- Holds a pair of angular-contact bearings in its housing by their outer rings.
- Datum: the screw's axis, and the housing's open face.
- Housing: 28 mm bore, M3 threads on a 26 x 26 mm square, 7 mm deep.
- Bearings: 28 mm outside, inner rings 17 mm across. The outer rings start 2 mm inside the bore.
- Turning inside the cap: a spacer 16 mm across. A lock nut 22 mm across begins 8 mm out from the bearings.
- The module's seat lies 18 mm below the axis.
- Thrust towards the cap: 2.1 kN at peak.
- The bearings get their preload only if the rings are clamped hard.
- Indoors, sealed bearings; 600 a year.

The cap has to press on the outer rings before it meets the housing. Its spigot is therefore 2.5 mm long where the rings lie 2 mm deep, which leaves 0.5 mm under the flange for the screws to pull on. At 27.9 mm across, the spigot enters the 28 mm bore freely.

A 23 mm bore and the chamfered rim leave a ring about 2 mm wide to press with. It clears the spacer by 3.5 mm all round, and the lock nut would pass through it too.

The flange is 34 mm square, so it ends 1 mm above the module's seat, and 4 mm thick. Four M3 screws share the 2.1 kN, about 525 N each. The part is milled from flat C45 bar and blackened. A 0.5 mm chamfer leads the spigot in.

The part in CadQuery (millimetres):

```python
"""Bearing cap.

The screw's axis is the x axis, which points into the housing. x = 0 is the cap's outer face; the housing's open face lies at x = 4.5.
"""

import cadquery as cq

LEAD_IN = 0.5  # chamfer on bores and spigots
FIT_PLAY = 0.1  # across a piece that sits between two shoulders
CLEARANCE = {3: 3.4}
BEARING_7001 = dict(d=28)
CAP = dict(t=4, spigot=2.5)

cap = 34
cap_pitch = 26
lip_bore = BEARING_7001["d"] - 5

result = (
    cq.Workplane("YZ")
    .rect(cap, cap)
    .extrude(CAP["t"])
    .edges("|X")
    .fillet(3)
    .faces(">X")
    .workplane(origin=(0, 0, 0))
    .circle((BEARING_7001["d"] - FIT_PLAY) / 2)
    .extrude(CAP["spigot"])
    .faces(">X")
    .edges()
    .chamfer(LEAD_IN)
    .faces(">X")
    .workplane(origin=(0, 0, 0))
    .hole(lip_bore)
    .faces("<X")
    .workplane(origin=(0, 0, 0))
    .rarray(cap_pitch, cap_pitch, 2, 2)
    .hole(CLEARANCE[3])
)
```
